- Carries oil over a bent boom's back, to and from the rod side of the dipper's cylinder: 55 L/min, 200 bar at most.
- The back rises straight, bends through 82° at R350 and falls straight. Distances on the lower leg count from the foot boss, on the outer leg from where the two straight lines would meet.
- Clamps for 20 pipe hold its centre 23 above the plate. They are 30 long, at 255, 640 and 1540 on the lower leg and 335 on the outer.
- A twin pipe runs 36 beside it. Its ends turn up at 90 and 380.
- Both ends take cutting-ring unions with 36 nuts, which need about 50 of straight tube: the nut is 24 long, and slides back while its ring is set.
- Hoses arrive from above at the foot, and leave low along the outer leg.
- Vibration, stones. 40 a year.

At 55 L/min a 15 bore gives 5.2 m/s, reasonable for a working line. So I use 20 × 2.5 seamless tube: at 200 bar the wall carries 20 × 20 / (2 × 2.5) = 80 MPa.

Two 36 nuts will not pass side by side on a 36 pitch, since they are nearly 42 over their corners. This pipe therefore turns up at 150 and 460, which is 60 and 80 further along than its twin, and a spanner gets round each nut.

At the foot a 137 stub leans 60° to the leg. Its R50 bend ends just before the first clamp, which then takes the hose's pull. The bend takes 87 of the stub, and leaves the 50 of straight tube that the union needs. A 105 stub would leave only 18, which is 32 short, and the nut would not go on. At the other end a 90 length rises at only 25°, so the hose leaves low.

Over the boom's bend the pipe keeps its 23 height, at R373. It is one piece, with no joint on the way.

CAD program (FreeCAD, mm):

```python
"""Crowd rod pipe. The origin is the foot boss's centre, and the lower leg rises at 45 degrees to X. Distances on that leg start at BACK_START, where the back plate meets the boss."""

import math
import FreeCAD as App
import Part
from FreeCAD import Vector

SKIN_T = 10
BACK_APEX, BACK_R, BACK_END = Vector(1378, 1445, 0), 350, Vector(2880, 284, 0)
FOOT_BOSS_D = 130
FOOT_DEPTH = 60
PIPE_D = 20
PIPE_WALL = 2.5
PIPE_BEND_R = 50
PIPE_STUB = 137  # the bend takes 87, and the union needs 50 of straight tube
PIPE_KICK = 90
CLAMP_HALF_H = 18
CLAMP_PLATE_T = 5
PIPE_LIFT = CLAMP_PLATE_T + CLAMP_HALF_H
CROWD_ROD_PIPE = (150, 60, 460, 25)  # start, stub, end, kick


def polar(length, angle):
    return Vector(length * math.cos(math.radians(angle)), length * math.sin(math.radians(angle)), 0)


def bearing(way):
    return math.degrees(math.atan2(way.y, way.x))


def toward(start, end, distance, left=0):
    """The point so far from start toward end, and so far to the left of that line."""
    angle = bearing(end - start)
    return start + polar(distance, angle) + polar(left, angle + 90)


def corner(at, radius=0):
    return at.x, at.y, radius


def turns(path):
    """For each corner (x, y, radius) of an open path: its point, its radius, and the bearings that arrive and leave."""
    points = [Vector(x, y, 0) for x, y, _ in path]
    ways = [bearing(b - a) for a, b in zip(points, points[1:])]
    return [(p, c[2], a, a + (b - a + 180) % 360 - 180) for p, c, a, b in zip(points, path, ways[:1] + ways, ways + ways[-1:])]


def beside(path, left):
    """The path moved to its left."""
    return [corner(p + polar(left / math.cos(math.radians(b - a) / 2), (a + b) / 2 + 90), r and r - math.copysign(1, b - a) * left) for p, r, a, b in turns(path)]


def off_boss(centre, diameter, to, left, thickness):
    """Where a plate that runs toward a point begins on a boss: its inner edge lies on the boss, and its outer face passes the centre at 'left'."""
    angle = bearing(to - centre) - math.degrees(math.asin(left / (to - centre).Length))
    return centre + polar(math.sqrt((diameter / 2) ** 2 - (abs(left) - thickness) ** 2), angle) + polar(left, angle + 90)


ORIGIN = Vector(0, 0, 0)
BACK_START = off_boss(ORIGIN, FOOT_BOSS_D, BACK_APEX, FOOT_DEPTH, SKIN_T)
BOOM_BACK = [corner(BACK_START), corner(BACK_APEX, BACK_R), corner(BACK_END)]
LOWER_BACK, OUTER_BACK = bearing(BACK_APEX - BACK_START), bearing(BACK_END - BACK_APEX)


def centre_line(path):
    """The wire along the path, with an arc at each inner corner."""
    corners = turns(path)
    edges = []
    last = corners[0][0]
    for p, r, a, b in corners[1:-1]:
        half = math.radians(abs(b - a) / 2)
        setback = r * math.tan(half)
        arc_start, arc_end = p - polar(setback, a), p + polar(setback, b)
        middle = p + polar(r / math.cos(half) - r, (a + b) / 2 + math.copysign(90, b - a))
        edges.append(Part.LineSegment(last, arc_start).toShape())
        edges.append(Part.Arc(arc_start, middle, arc_end).toShape())
        last = arc_end
    edges.append(Part.LineSegment(last, corners[-1][0]).toShape())
    return Part.Wire(edges)


def bent(path, diameter, wall):
    """Round tube along corners (x, y, radius)."""
    start, _, heading, _ = turns(path)[0]
    line = centre_line(path)
    outer = Part.Wire(Part.makeCircle(diameter / 2, start, polar(1, heading)))
    inner = Part.Wire(Part.makeCircle(diameter / 2 - wall, start, polar(1, heading)))
    return line.makePipeShell([outer], True, False).cut(line.makePipeShell([inner], True, False))


def pipe_path(run_start, stub, run_end, kick):
    """The centre line: a stub that stands off the boom's back, up the lower leg, over the bend, down the outer leg."""
    start, end = toward(BACK_START, BACK_APEX, run_start, PIPE_LIFT), toward(BACK_APEX, BACK_END, run_end, PIPE_LIFT)
    return [corner(start + polar(PIPE_STUB, LOWER_BACK + stub)), corner(start, PIPE_BEND_R), beside(BOOM_BACK, PIPE_LIFT)[1],
            corner(end, PIPE_BEND_R), corner(end + polar(PIPE_KICK, OUTER_BACK + kick))]


result = bent(pipe_path(*CROWD_ROD_PIPE), PIPE_D, PIPE_WALL)
Part.show(result)
```
